- Keeps a pipette's piston seal in its gland, and keeps the return spring's force off the rubber.
- Datum: a ledge in the tip cone. Above it the bore is 7.86 mm and widens slightly upward. Below it lies the gland, 6.9 mm across at its mouth and 1.65 mm deep, with an O-ring of 1.5 mm cord.
- A polished 4 mm piston slides through. It is fitted from above, after this part, and its end is chamfered to 2.8 mm.
- The return spring stands on top: 7.2 mm outside, 6 mm inside, 80 mm long when free, 0.15 N/mm. Its upper end is 48.5 mm above the ledge at rest and 29.5 mm with the button fully down.
- The rising piston drags the O-ring upward with about 1 N.
- The piston must not be scratched.
- Environment: silicone grease, and steam at 121 °C.
- 50,000 a year.

The spring needs a seat that bypasses the O-ring, so the bush rests on the ledge and bridges the gland. PVDF cannot scratch the polished steel, and it bears the steam. As a plain ring it needs only a simple two-plate injection mould.

- **Outside:** 7.6 mm drops into the 7.86 mm bore and overlaps the gland's mouth by 0.35 mm all round, about 8 mm².
- **Length:** 3 mm. The spring then pushes with 0.15 × (80 − 45.5) = 5.2 N at rest, well above the seal's 1 N drag, so the bush stays down. Fully pressed it is 8 N, or 8 / 8 = 1 MPa on the ledge.
- **Hole:** 4.2 mm, which leaves only 0.1 mm round the piston for rubber to creep into.
- **Lead-in:** a 70° countersink, 5.8 mm wide, guides the piston's end into the seal. It stays inside the spring's 6 mm, so the coil has a full seat.
- **Gate:** on a 0.25 mm flat, so that its stub cannot jam in the bore.

The part in FreeCAD (millimetres):

```python
"""Seal bush."""

import math

import FreeCAD as App
import Part
from FreeCAD import Vector

GATE_FLAT = 0.25
PISTON_D = 4
BUSH_D = 7.6
BUSH_L = 3

bush = Part.makeCylinder(BUSH_D / 2, BUSH_L)

hole = Part.makeCylinder(PISTON_D / 2 + 0.1, BUSH_L + 2, Vector(0, 0, -1))
bush = bush.cut(hole)

sink_r = PISTON_D / 2 + 0.9
sink_h = sink_r / math.tan(math.radians(70 / 2))
sink = Part.makeCone(0, sink_r, sink_h, Vector(0, 0, BUSH_L - sink_h))
bush = bush.cut(sink)

gate = Part.makeBox(
    BUSH_D, 2 * BUSH_D, BUSH_L + 2, Vector(BUSH_D / 2 - GATE_FLAT, -BUSH_D, -1)
)
bush = bush.cut(gate)

result = bush.removeSplitter()
Part.show(result)
```
